Four clamps hold each plug-in box to its busway, so we need 8,000 of these plates a year. The plate is the clamp's jaw: it reaches behind the busway's flange and is drawn forward by an M6 screw.

Take the screw's axis as datum, with "front" toward the middle of the busway. The screw slides from 63 to 106 mm from that middle, and the flange's edge is at 80 mm; fully open, the plate must clear it. The flange is backed by a rail edge lying 10 to 12 mm to one side of the screw, on the left for some clamps and on the right for others.

A separate heel, 16 mm wide and reaching from 24 mm behind the screw to 10 mm in front, is welded on. It bears 8 mm behind the screw on a thin flange and further back on a thick one. The M6 clinch nut needs an 8.7 mm hole. The screw pulls 1,250 N. Indoor service.

The toe ends 23 mm in front of the screw. With the screw at 106 mm it stands at 83 mm and clears the flange by 3 mm.

On a thin flange the heel bears 8 mm behind the screw, so the toe carries 1,250 × 8 / 31 = 320 N. That bends the plate with 320 × 23 = 7.4 Nm at the nut's hole, where 24.3 mm of width is left. In 3 mm S235 the stress is about 204 MPa, under the 235 MPa yield even without help from the heel. A thick flange shifts the heel's bearing back and loads the plate more, so there the welded heel must share the bending.

The plate is 33 mm wide, evenly about the screw, so it covers the rail's edge on either side and one part suits all four corners. It is a flat 51 × 33 mm blank with one hole, and 8,000 a year justify a blanking die. Zinc plating waits until the heel is welded on.

The model, in OpenSCAD:

```openscad
// Clamp plate.

$fn = 96;

HEAVY = 3;
CLINCH_HOLE = 8.7;
CLAMP_TAIL = 28;
CLAMP_TOE = 23;
CLAMP_H = 33;
CORNER_R = 2;
eps = 0.01;

module rounded_rectangle(size, r) {
    offset(r = r)
        square([size[0] - 2 * r, size[1] - 2 * r], center = true);
}

difference() {
    linear_extrude(height = HEAVY)
        translate([(CLAMP_TOE - CLAMP_TAIL) / 2, 0])
            rounded_rectangle([CLAMP_TOE + CLAMP_TAIL, CLAMP_H], CORNER_R);

    translate([0, 0, -eps])
        cylinder(d = CLINCH_HOLE, h = HEAVY + 2 * eps);
}
```
